A robot's shoulder joint needs a body that holds its gear and motor and carries the next link square to its axis, at peaks of 204 N m. Heights run from the gear's output face. The gear turns below 26 mm, 110 mm across, with twelve M4 screw heads above that on a 102 mm circle; its fixed ring ends at 43.5 mm with a 60 mm pilot, 6 mm high, and sixteen M4 threads on a 77 mm circle. The motor's carrier, 84 mm across, stands at 53 mm on four M3 screws, 38.5 mm from the axis, and two 4 mm pins on the same circle guide it. The next link's flange, 115 mm across and 10.5 mm thick with twelve M4 screws on a 102 mm circle, seats 62.5 mm from the axis at a height of 88 mm, and a 3 mm dowel among its screws sets its angle. The previous link ends at 10.5 mm. Just above it a lip seal, 114 mm across and 2.5 mm wide, runs on the gear, and a 120 mm cap closes the top at 149 mm with four M3 screws, 54.5 mm from the axis. The gear's twelve screws must be reachable from there past the finished drive. Make 2,000 a year.

The room round the motor is 110 mm wide, wider than its 98 mm mouth, and opens into the side port. Only a core can form that, and 2,000 a year pays for a steel die. So the body is A356, poured in a gravity die round a sand core, with a 5 mm barrel wall.

A web 9.5 mm thick carries the gear on one side and the motor on the other. The gear's screw heads are sunk into it with 5 mm of metal under them, so the carrier lies flat. Both pilots can be bored from the cap end in one clamping, which keeps motor and gear in line.

Behind the port's floor the wall is 15 mm thick for 10.5 mm of M4 thread, and a cored opening of 88 mm lets wires through. Toward the cap this wall thins to 14 mm, and to 9 mm where the mouth is widened for a plug. The highest and the lowest thread break into a screw way after 7.5 mm, so the screws in these two must go in no deeper than 7 mm, or their tips stand in the path of the gear's screw heads. Where the next link hangs on a second gear of this size, its M4 x 35 screws pass through 26 mm of gear and go in 9 mm, so the designer of that joint is asked to cut these two to 33 mm. Low in the opening, the core's step stands 58.3 mm from the gear's axis, which leaves 3 mm of metal beside the same way; at 56 mm only 0.75 mm would be left, too little for a sand core to hold. The rim round the flange is only 2.25 mm thick; the screws carry the load. Twelve ways of 8.5 mm take the 7 mm screw heads and a long driver down to the gear.

The model, in FreeCAD:

```python
"""Shoulder housing."""

import FreeCAD as App
import Part
from FreeCAD import Vector
from math import cos, radians, sin, tan

SEAM = 0.5  # gap between two links
CLOSE_PLAY = 0.02  # off the pilots that line up a drive's bearings and encoder rings
LEAD_IN = 0.5
CAST_R = 3
PITCH = {3: 0.5, 4: 0.7}
CLEAR = 4.5
POINT = tan(radians(20))  # height of a 140 degree drill point, per mm of radius
DOWEL = 3
DOWEL_ANGLE = 90
SLOT_W, SLOT_L, SLOT_DEPTH = DOWEL + CLOSE_PLAY, 4, 3.5  # the dowel stands in a radial slot of the port, so that the pilot alone centres the flange
PORT_ANGLES = range(15, 360, 30)  # screws of a port
WAY_ANGLES = range(0, 360, 30)  # ways from under a cap down to the reducer's output screws: a finished joint is bolted on and taken off through them
CLOCK = 11  # turn of the output's screws and dowel in its link: in the pose in which the arm is drawn, and every 30 degrees on, the screws lie under their ways
RING_ANGLES = [(k + 0.5) * 22.5 for k in range(16)]  # screws of a reducer's rigid ring
CORNERS = (45, 135, 225, 315)  # tie screws, board standoffs, cap screws
GUIDE_ANGLES = (202.5, 337.5)  # uneven, so that carrier and brake plate fit one way only
MARK_D, MARK_DEPTH, MARK_L, MARK_ANGLE = 3, 1, 6, 270  # zero groove on both sides of each seam: a gauge pin lies in both when the axis is at zero

# drive
drive_od, tie_r, guide = 84, 38.5, 4

SEAT_DEPTH = 2  # pilot of the stator carrier
SPIGOT_H, SPIGOT_STEP, RIM_H = 4, 2.7, 12  # where the cap sits
PRY_D, PRY_OUT, PRY_DEPTH = 19.05, 7.1, 1.2  # notch for a blade, under the cap's gate scar
DUST_GAP, DUST_W = 2, 2.5  # seat of the lip seal
WAY_D, WAY_RIM, WAY_OVER = 8.5, 26, 6  # a screw way is drilled so far down from the rim, and from the foot to so far over the seat
BAY_OUT, BAY_W, BAY_DEPTH, BAY_ANGLE = 2.5, 19.05, 16, 25  # the mouth is widened on the port's side, so that a trunk's plug passes the finished drive
PORT_EDGE = 0.7  # chamfer round a port's rim
WEB = 5  # under the heads of the rigid ring's screws
CAP_THREAD = 8.5

# joint
barrel, below, above, port, cap_r, mouth, wall = 120, 77, 61, 73, 54.5, 98, 5
od, rim, body, body_z, ring_z, boss = 115, 10.5, 110, 26, 43.5, 60
m, pcd, ring_pcd, neck, seat = 4, 102, 77, 98, 53
r = barrel / 2
foot = rim + SEAM
port_z = foot + below
barrel_top = port_z + above
floor = port - rim
thread = 10.5
port_wall = thread + 4.5
way = pcd / 2 - 7
bay = pcd / 2 + BAY_OUT - BAY_W / 2
skirt_z = body_z + m + 1.5
top = barrel_top + SPIGOT_H

X, Z = Vector(1, 0, 0), Vector(0, 0, 1)
port_place = App.Placement(Vector(floor, 0, port_z), App.Rotation(Vector(1, 0, 1), 180))  # z out of the port, x up


def turned(points):
    """A solid turned about Z from a closed outline through (r, z) points; a third number rounds that corner."""
    corners = [Vector(p[0], 0, p[1]) for p in points]
    outline = []
    last = corners[-1]
    for i, p in enumerate(points):
        corner = corners[i]
        if len(p) == 3:
            u = (corners[i - 1] - corner).normalize()
            v = (corners[(i + 1) % len(corners)] - corner).normalize()
            half = u.getAngle(v) / 2
            start, end = corner + u * (p[2] / tan(half)), corner + v * (p[2] / tan(half))
            middle = corner + (u + v).normalize() * (p[2] / sin(half) - p[2])
            outline.append(Part.LineSegment(last, start).toShape())
            outline.append(Part.Arc(start, middle, end).toShape())
            last = end
        else:
            outline.append(Part.LineSegment(last, corner).toShape())
            last = corner
    return Part.Face(Part.Wire(outline)).revolve(Vector(0, 0, 0), Z, 360)


def circle_of(shape, radius, angles, z=0):
    """Copies of a shape, set round the Z axis."""
    return [shape.translated(Vector(radius, 0, z)).rotated(Vector(0, 0, 0), Z, a) for a in angles]


def hole(d, depth):
    """A plain hole from z = 0 down."""
    return Part.makeCylinder(d / 2, depth, Vector(0, 0, -depth))


def tapped(d, depth):
    """A blind thread from z = 0 down; the tap drill runs three pitches on."""
    drill, end = (d - PITCH[d]) / 2, depth + 3 * PITCH[d]
    return turned([(0, 0), (d / 2, 0), (d / 2, -depth), (drill, -depth), (drill, -end), (0, -end - POINT * drill)])


def zero_groove(radius, z):
    """What is milled out along a barrel of the given radius, to both sides of the face at z."""
    groove = Part.makeCylinder(MARK_D / 2, 2 * MARK_L, Vector(0, 0, -MARK_L))
    return circle_of(groove, radius - MARK_DEPTH + MARK_D / 2, [MARK_ANGLE], z)


def clocked(angles, clock):
    return [a + clock for a in angles]


def dowel_slot():
    """From a port's floor on z = 0 down."""
    x, w = (SLOT_L - SLOT_W) / 2, SLOT_W / 2
    outline = Part.Wire([
        Part.LineSegment(Vector(-x, -w, 0), Vector(x, -w, 0)).toShape(),
        Part.Arc(Vector(x, -w, 0), Vector(x + w, 0, 0), Vector(x, w, 0)).toShape(),
        Part.LineSegment(Vector(x, w, 0), Vector(-x, w, 0)).toShape(),
        Part.Arc(Vector(-x, w, 0), Vector(-x - w, 0, 0), Vector(-x, -w, 0)).toShape(),
    ])
    slot = Part.Face(outline).extrude(Vector(0, 0, -SLOT_DEPTH))
    return circle_of(slot, pcd / 2, [DOWEL_ANGLE + CLOCK])


def port_seat():
    """What is machined out of a port: H7 recess for a reducer or an arm, the ring of threads and the dowel's slot."""
    recess = turned([(0, rim), (od / 2 + LEAD_IN, rim), (od / 2, rim - LEAD_IN), (od / 2, 0), (0, 0)])
    return [recess] + circle_of(tapped(m, thread), pcd / 2, clocked(PORT_ANGLES, CLOCK)) + dowel_slot()


def gear_bore():
    """What is turned out round a web: the lip seal's seat, skirt, the reducer's pilot bore and the carrier's pilot."""
    dust, skirt, pilot_top = body / 2 + DUST_GAP, body / 2 + SEAM, seat + SEAT_DEPTH
    return turned([(0, foot), (dust + LEAD_IN, foot), (dust, foot + LEAD_IN), (dust, foot + DUST_W), (skirt, foot + DUST_W), (skirt, skirt_z),
                   (neck / 2, skirt_z), (neck / 2, ring_z), (boss / 2 + LEAD_IN, ring_z), (boss / 2, ring_z + LEAD_IN),
                   (boss / 2, seat), (drive_od / 2, seat), (drive_od / 2, pilot_top + CAST_R), (0, pilot_top + CAST_R)])


def gear_holes():
    """The holes of screws and guide pins through the web, and the zero groove."""
    web = seat - ring_z
    head = 2 * (web - WEB)
    holes = circle_of(hole(CLEAR, web), ring_pcd / 2, RING_ANGLES, seat)
    holes += circle_of(Part.makeCylinder(m, head, Vector(0, 0, -head / 2)), ring_pcd / 2, RING_ANGLES, seat)
    holes += circle_of(hole(3, web), tie_r, CORNERS, seat)
    holes += circle_of(hole(guide, web), tie_r, GUIDE_ANGLES, seat)
    return holes + zero_groove(r, foot)


def housing_skin():
    skin = Part.makeCylinder(r, barrel_top - foot, Vector(0, 0, foot))
    return skin.fuse(Part.makeCylinder(r - 0.25, port, Vector(0, 0, port_z), X))


def housing_room():
    """The cored room round the motor, and its way out through the port. Behind the port's threads the wall is as thin as the barrel's."""
    inner, room_floor, room_rim = r - wall, seat + SEAT_DEPTH, top - RIM_H
    behind = floor - port_wall
    step = (pcd + WAY_D) / 2 + 3  # leaves 3 of metal between the screw ways and the port's opening

    room = turned([(0, room_floor), (inner, room_floor, CAST_R), (inner, room_rim - inner + mouth / 2, CAST_R),
                   (mouth / 2 - 1.5, room_rim + 1.5), (0, room_rim + 1.5)])
    room = room.cut(Part.makeBox(barrel, barrel, top, Vector(behind + 1, -r, 0)))

    back = Part.makeCylinder(inner - 0.5, behind, Vector(0, 0, port_z), X)
    back = back.makeFillet(CAST_R, [e for e in back.Edges if e.CenterOfMass.x > behind - 0.01])
    back = back.cut(Part.makeBox(2 * barrel, 2 * barrel, barrel, Vector(-barrel, -barrel, room_floor + 2 - barrel)))

    opening = Part.makeCylinder(way, floor, Vector(0, 0, port_z), X)
    ledge = turned([(0, 0), (step, 0), (step, room_floor + 1, 2), (0, room_floor + 1)])
    opening = opening.cut(ledge.rotated(Vector(0, 0, 0), Z, 180))
    return [room, back, opening]


def bay_slot():
    """The widening of the mouth, from z = 0 down."""
    a, w = radians(BAY_ANGLE), BAY_W / 2

    def at(radius, angle):
        return Vector(radius * cos(angle), radius * sin(angle), 0)

    outline = Part.Wire([
        Part.Arc(at(bay + w, -a), at(bay + w, 0), at(bay + w, a)).toShape(),
        Part.Arc(at(bay + w, a), at(bay, a) + Vector(-sin(a), cos(a), 0) * w, at(bay - w, a)).toShape(),
        Part.Arc(at(bay - w, a), at(bay - w, 0), at(bay - w, -a)).toShape(),
        Part.Arc(at(bay - w, -a), at(bay, -a) + Vector(-sin(a), -cos(a), 0) * w, at(bay + w, -a)).toShape(),
    ])
    return Part.Face(outline).extrude(Vector(0, 0, -BAY_DEPTH))


spigot, edge = r - SPIGOT_STEP, r - 0.25 - PORT_EDGE

piece = housing_skin()
piece = piece.fuse(turned([(0, barrel_top), (spigot, barrel_top), (spigot, top - LEAD_IN), (spigot - LEAD_IN, top), (0, top)]))
piece = piece.removeSplitter()

piece = piece.cut(Part.makeCylinder(mouth / 2, RIM_H + 1, Vector(0, 0, top - RIM_H - 1)))
for room in housing_room():
    piece = piece.cut(room)
piece = piece.cut(gear_bore())
piece = piece.cut(gear_holes())

# the highest and the lowest thread meet a screw way 7.5 down: their screws go in 7 at most
port_cuts = port_seat() + zero_groove(r, rim)
piece = piece.cut([s.transformed(port_place.toMatrix()) for s in port_cuts])

for z, depth in ((top, WAY_RIM), (seat + WAY_OVER, seat + WAY_OVER - skirt_z)):
    piece = piece.cut(circle_of(hole(WAY_D, depth), pcd / 2, WAY_ANGLES, z))

piece = piece.cut(bay_slot().translated(Vector(0, 0, top)))

chamfer = turned([(edge, rim), (edge + 2, rim), (edge + 2, rim - 2)]).rotated(Vector(0, 0, 0), Z, MARK_ANGLE)
piece = piece.cut(chamfer.transformed(port_place.toMatrix()))

piece = piece.cut(circle_of(tapped(3, CAP_THREAD), cap_r, CORNERS, top))
piece = piece.cut(hole(PRY_D, PRY_DEPTH).translated(Vector(0, r + PRY_OUT, barrel_top)))

result = piece.removeSplitter()
Part.show(result)
```
